We need an enclosure for the electronics on an exoskeleton's left thigh, two a year, for dry indoor use.

Datum: hip axis; X backward, Y up, Z outward. It sits on a bar whose face is Z = 2, from X = 3.5 to 47.5, with M4 threads at (25.5, -90) and (25.5, -145). Above it is the hip motor's drum, 110 mm across up to Z = 25 and 104 mm beyond; the motor's lead leaves that at 255°, Z = 35, through a 16 mm grommet.

Inside go two boards of 64 x 48 mm with screws on 56 x 40 mm; one carries an amplifier and needs about 20 mm above it. Four panel connectors with 16 mm threads: one loom comes from behind, three leave forward. Two 3 to 4 mm sensor leads come from the inboard side, ahead of the bar, through 8 mm grommets.

One of these leads must also be tied at (-43, -64, -48), well inboard of the bar. A separate lid closes the outer side, which may reach Z = 55.

A closed shape with bosses, ports on four sides and an arm on its back would need a complex mould. For two a year it is printed in PA12 powder, with 2.5 mm walls.

The top is hollowed to 57 mm radius round the hip axis, which clears the 110 mm part of the drum by 2 mm. The boards sit one above the other, at Y = -88 and -141, on bosses 8 mm high, so solder joints and the heads of the bar's screws have room beneath. The walls rise to Z = 54, and four full-height posts take the lid's tapping screws.

The power inlet is in the sloping rear wall; the other three connectors sit in the front wall at 33 mm pitch. The motor's lead enters straight through the hollow top. Both sensor leads come through the floor at X = -31, clear of the bar.

A tapered stalk reaches inboard from the floor and ends in a round bar with an eye behind it, so a cable tie holds the lead at the given point. A collar and lug lie over the bar below the box.

The model, in CadQuery:

```python
"""Hip housing left. From the hip axis: holds the leg's controller and the hip's amplifier."""

from math import asin, atan2, cos, degrees, hypot, radians, sin
import cadquery as cq

CLEAR = {3: 3.4, 4: 4.5, 5: 5.5, 6: 6.6}
TAPPING_PILOT = 2.3
WALL = 2.5
BOSS_D = 7
GEAR_FOOT = 2
MOTOR_LEAD_Z = 35
HIP_LEAD = 255
BOARD_HOLES = (56, 40)
BOARD_BOSS = 8
CONNECTOR_D = 16
GROMMETS = {"Grommet": (8, 4), "Motor grommet": (16, 5)}  # hole, which passes the lead's plug, and bore
HIP_BOX_Z, HIP_BOX_SCREWS, HIP_BOARDS = (GEAR_FOOT, 54), ((25.5, -90), (25.5, -145)), ((10, -88), (4, -141))
HIP_POT_LEAD, SPRING_POT_LEAD = (-31, -100), (-31, -114)
POT_LEAD_D = 3
HIP_LOOP_Z = -48
STALK = (12, 6)
STALK_ROOT = (12, 8)
HIP_TIES = {"pelvis": ((0, 0), (0, 0), 0), "thigh": ((-35, -64), (-43, -64), 270)}  # root and tip of each stalk that the hip potentiometer's lead is tied to, and the lead's heading; this part has the "thigh" one, the other is on another part
HIP_LID_SCREWS = ((-34.5, -60), (58.5, -56), (-34.5, -174), (38, -176))
TIE_WIDTH = 2.5
TIE_THICK = 1


def polar(radius, angle, *more, about=(0, 0)):
    return (about[0] + radius * cos(radians(angle)), about[1] + radius * sin(radians(angle)), *more)


def heading(a, b):
    """The direction of the tangent from one circle (x, y, r) to the next."""
    return degrees(atan2(b[1] - a[1], b[0] - a[0]) - asin((b[2] - a[2]) / hypot(b[0] - a[0], b[1] - a[1])))


def belt(circles, z=0.0):
    """The outline of a belt laid anticlockwise round circles (x, y, r); a negative r is a hollow."""
    rim = lambda c, way: polar(c[2], way - 90, about=c)
    ways = [heading(a, b) for a, b in zip(circles, [*circles[1:], circles[0]])]
    path = cq.Workplane("XY", origin=(0, 0, z)).moveTo(*rim(circles[0], ways[-1]))
    for k, here in enumerate(circles):
        come, go = ways[k - 1], ways[k]
        sweep = (go - come) % 360 if here[2] > 0 else -((come - go) % 360)
        if k:
            path = path.lineTo(*rim(here, come))
        path = path.threePointArc(rim(here, come + sweep / 2), rim(here, go))
    return path.close()


def studs(points, diameter, z0, z1):
    return cq.Workplane("XY", origin=(0, 0, z0)).pushPoints(points).circle(diameter / 2).extrude(z1 - z0)


def drilled(point, direction, diameter, depth):
    """The tool for a round hole at a point, against the direction."""
    return cq.Workplane(cq.Plane(point, normal=direction)).workplane(offset=-depth).circle(diameter / 2).extrude(depth + 1)


def hip_box_outline(inset, z):
    return belt([(x, y, r - inset) for x, y, r in ((-35, -55, 5), (-32, -173, 8), (36, -173, 10), (48, -115, 18), (59, -50, 6), (0, 0, -57))], z)


HIP_BOX_SLOPE = degrees(atan2(58, 12) - asin(8 / hypot(58, 12)))  # of the wall that tapers toward the bar
HIP_PORTS = {"power in": ((*polar(34, HIP_BOX_SLOPE, about=polar(10, HIP_BOX_SLOPE - 90, about=(36, -173))), 38), polar(1, HIP_BOX_SLOPE - 90, 0)), "bus in": ((-40, -85, 38), (-1, 0, 0)),
             "power out": ((-40, -118, 38), (-1, 0, 0)), "bus out": ((-40, -151, 38), (-1, 0, 0))}
TIE_BAR = (POT_LEAD_D + STALK[1]) / 2


def lead_stalk(body, floor):
    """Holds the hip potentiometer's lead well inboard of the bar. It ends in a round bar, with an eye behind it for the tie."""
    root, tip, angle = HIP_TIES[body]
    along, bar_z = polar(1, angle, 0), HIP_LOOP_Z + TIE_BAR
    ends = ((tip, bar_z, STALK), (tip, bar_z + STALK[1], STALK), (root, floor, STALK_ROOT))
    sections = [cq.Workplane(cq.Plane((*at, z), along, (0, 0, 1))).rect(*size).val() for at, z, size in ends]
    bar = cq.Workplane(cq.Plane((*tip, bar_z), (0, 0, 1), along))
    eye = bar.circle(STALK[1] / 2 + 2.5 * TIE_THICK).circle(STALK[1] / 2).extrude((TIE_WIDTH + 1) / 2, both=True)
    return (
        cq.Workplane(obj=cq.Solid.makeLoft(sections, True))
        .union(cq.Workplane(bar.plane).circle(STALK[1] / 2).extrude(STALK[0] / 2, both=True))
        .cut(eye)
    )


z0, z1 = HIP_BOX_Z
piece = hip_box_outline(0, z0).extrude(z1 - z0)

# collar over the bar
collar = (
    cq.Workplane("XY", origin=(25.5, -189, z0))
    .box(59, 38, 14, centered=(True, True, False))
    .edges("|Z").fillet(5)
)
lug = cq.Workplane("YZ", origin=(55, -184, z0 + 7)).circle(6).extrude(10)  # its lug
piece = piece.union(collar).union(lug)
piece = piece.cut(hip_box_outline(WALL, z0 + WALL).extrude(z1 - z0))

piece = piece.union(studs(HIP_LID_SCREWS, BOSS_D + 1, z0, z1))
piece = piece.cut(studs(HIP_LID_SCREWS, TAPPING_PILOT, z1 - 10, z1))

# Four bosses for each board's screws
for centre in HIP_BOARDS:
    floor = cq.Workplane("XY", origin=(*centre, z0 + WALL))
    bosses = floor.rarray(*BOARD_HOLES, 2, 2).circle(BOSS_D / 2).extrude(BOARD_BOSS)
    pilots = floor.workplane(offset=-1).rarray(*BOARD_HOLES, 2, 2).circle(TAPPING_PILOT / 2).extrude(BOARD_BOSS + 1)
    piece = piece.union(bosses).cut(pilots)

piece = piece.cut(studs(HIP_BOX_SCREWS, CLEAR[4], -100, 100))
for point, direction in HIP_PORTS.values():
    piece = piece.cut(drilled(point, direction, CONNECTOR_D + 0.3, WALL + 1))
piece = piece.cut(drilled(polar(56, HIP_LEAD, MOTOR_LEAD_Z), polar(-1, HIP_LEAD, 0), GROMMETS["Motor grommet"][0], 6))
piece = piece.cut(studs([HIP_POT_LEAD, SPRING_POT_LEAD], GROMMETS["Grommet"][0], z0, z0 + WALL))
piece = piece.union(lead_stalk("thigh", z0))

result = piece
```
